A belt slide needs a housing for its drive pulley, 49 mm over the flanges and 37 mm long at the hub, with a 17 x 40 x 12 mm ball bearing that starts 18.5 mm on the near side of the belt's centre plane. Taking the shaft axis and that plane as datum, the end plate's face lies 77.5 mm behind the axis, has a window 52 mm high, and offers M6 clearance holes at -24 and +12 across, ±34 in height, with 5 mm dowels at -6/±42; a lid carrying the second bearing closes the far side at +21, with M5 screws at ±50/±42, outside a 76 mm square motor flange, and dowels at 20/-42 and -20/42. The belt pulls toward the plate with 3,100 N, about half of it on this bearing, it must be threaded in with the pulley in place, the bearing must be replaceable, and 600 housings are made a year.

The bearing seat must line up with the lid, so pocket, seat and lid dowels are milled in one set-up, from 6061-T6. At 600 a year a casting tool is hard to repay, and these faces would be machined anyway.

The pocket is 52 mm high and ends in a 26 mm radius round the shaft. That clears the flanges by 1.5 mm and continues the plate's window without a step, so a belt end pushed in is led round the pulley. The pocket is open to the far side over its whole area, for shaft and belt.

The bearing seat is relieved in the middle, so its floor touches only the outer ring. Two 6 mm holes behind that ring let a 4 mm punch drive the bearing out; one over 4.5 mm would strike the seat's wall, which crosses the holes. The box runs 64.5 mm past the axis, which gives the lid screws at 50 mm solid metal. The plate screws get M6 threads 15 mm deep.

The model, in build123d:

```python
"""Drive box."""

from build123d import *

BOTH = (-1, 1)
EDGE = 0.5  # chamfer on the outlines of milled pieces
LEAD_IN = 0.4  # chamfer at seats and dowel holes
PITCH = {3: 0.5, 4: 0.7, 5: 0.8, 6: 1.0}  # ISO metric coarse threads
RUN_OUT = 3  # pitches of core hole under a blind thread
DOWEL_D = 5
DOWEL_TIGHT_D = 4.99
DOWEL_DEPTH, DOWEL_PILOT_D, DOWEL_PILOT_DEPTH = 7, 4.8, 8.5
DRIVE_PLATE_T = 20
WINDOW_H = 52
SHAFT_X = 97.5
ROOM_Y = 18.5  # from the belt's centre plane to the pocket's floor, where the bearing starts
BOX_L, BOX_H, BOX_NEAR_Y, BOX_FAR_Y, BOX_R = 142, 96, -33, 21, 7
BOX_X0 = DRIVE_PLATE_T - SHAFT_X
BOX_X1 = BOX_X0 + BOX_L
POCKET_R = WINDOW_H / 2  # the pocket runs on from the window and round the pulley, and leads the belt's end
KNOCK_OUT_Z, KNOCK_OUT_D, KNOCK_OUT_SINK = 18.5, 6, 7.4
KNOCK_OUT_DEPTH = 3  # through to the bearing's outer ring, for driving it out
DRIVE_BEARING = (17, 40, 12, 24.4)  # 6203-2RS: bore, outside, width, inner ring
SEAT_RELIEF_D = 33
SEAT_RELIEF = 0.7
BOX_RIM_Z = 42
LID_SCREWS = [(a * 50, b * BOX_RIM_Z) for a in BOTH for b in BOTH]
LID_DOWELS = [(s * 20, -s * BOX_RIM_Z) for s in BOTH]
LID_THREAD = 12
BOX_MIDDLE_Y = (BOX_NEAR_Y + BOX_FAR_Y) / 2
BOX_SCREWS, BOX_THREAD = [(BOX_MIDDLE_Y + a * 18, b * 34) for a in BOTH for b in BOTH], 15
BOX_DOWELS = [(BOX_MIDDLE_Y, s * BOX_RIM_Z) for s in BOTH]
FRONT = (1, 0, 0)
BACK = (-1, 0, 0)
FAR = (0, 1, 0)
NEAR = (0, -1, 0)
SUNK = (Align.CENTER, Align.CENTER, Align.MAX)


def at(point, way):
    """A place whose Z axis points out of the work, along way."""
    return Plane(point, x_dir=FAR if way[0] else FRONT, z_dir=way).location


def outline(corners, plane=Plane.XY):
    """A sketch from corners (u, v) or (u, v, radius)."""
    with BuildSketch() as sketch:
        with BuildLine():
            Polyline([c[:2] for c in corners], close=True)
        make_face()
        for radius in {c[2] for c in corners if len(c) > 2}:
            spots = [Vector(*c[:2]) for c in corners if c[2:] == (radius,)]
            fillet([v for v in sketch.vertices() if any((Vector(v) - p).length < 1e-6 for p in spots)], radius)
    return plane * sketch.sketch


def drill(places, d, depth, sink=0):
    with Locations(*places):
        Cylinder(d / 2, depth, align=SUNK, mode=Mode.SUBTRACT)
        if sink:
            Cone(d / 2, sink / 2, (sink - d) / 2, align=SUNK, mode=Mode.SUBTRACT)


def tap_blind(places, d, depth, sink=0):
    drill(places, d - PITCH[d], depth + RUN_OUT * PITCH[d])
    drill(places, d, depth, sink)


def ream_blind(places, d):
    drill(places, DOWEL_PILOT_D, DOWEL_PILOT_DEPTH)
    drill(places, d, DOWEL_DEPTH, DOWEL_D + 2 * LEAD_IN)


def break_outline(part, axis, ends=(0, -1)):
    """Chamfers the outlines of a plate's faces."""
    faces = part.faces().filter_by(axis).sort_by(axis)
    chamfer([edge for k in ends for edge in faces[k].outer_wire().edges()], EDGE)


BOX_OUTLINE = [(BOX_X0, -BOX_H / 2), (BOX_X1, -BOX_H / 2, BOX_R), (BOX_X1, BOX_H / 2, BOX_R), (BOX_X0, BOX_H / 2)]

with BuildPart() as box:
    extrude(outline(BOX_OUTLINE, Plane.XZ.offset(-BOX_NEAR_Y)), BOX_FAR_Y - BOX_NEAR_Y, dir=FAR)
    break_outline(box, Axis.Y, ends=(0,))
    with BuildSketch(Plane.XZ.offset(ROOM_Y)):
        Circle(POCKET_R)
        Rectangle(-BOX_X0, 2 * POCKET_R, align=(Align.MAX, Align.CENTER))
    extrude(amount=BOX_FAR_Y + ROOM_Y, dir=FAR, mode=Mode.SUBTRACT)
    seat = [at((0, -ROOM_Y, 0), FAR)]  # H7, relieved so that its floor meets the outer ring only
    drill(seat, DRIVE_BEARING[1], DRIVE_BEARING[2], DRIVE_BEARING[1] + 2 * LEAD_IN)
    drill(seat, SEAT_RELIEF_D, DRIVE_BEARING[2] + SEAT_RELIEF)
    drill([at((0, BOX_NEAR_Y, s * KNOCK_OUT_Z), NEAR) for s in BOTH], KNOCK_OUT_D, KNOCK_OUT_DEPTH, KNOCK_OUT_SINK)
    tap_blind([at((x, BOX_FAR_Y, z), FAR) for x, z in LID_SCREWS], 5, LID_THREAD)
    ream_blind([at((x, BOX_FAR_Y, z), FAR) for x, z in LID_DOWELS], DOWEL_TIGHT_D)
    tap_blind([at((BOX_X0, y, z), BACK) for y, z in BOX_SCREWS], 6, BOX_THREAD)
    ream_blind([at((BOX_X0, y, z), BACK) for y, z in BOX_DOWELS], DOWEL_TIGHT_D)

result = box.part
```
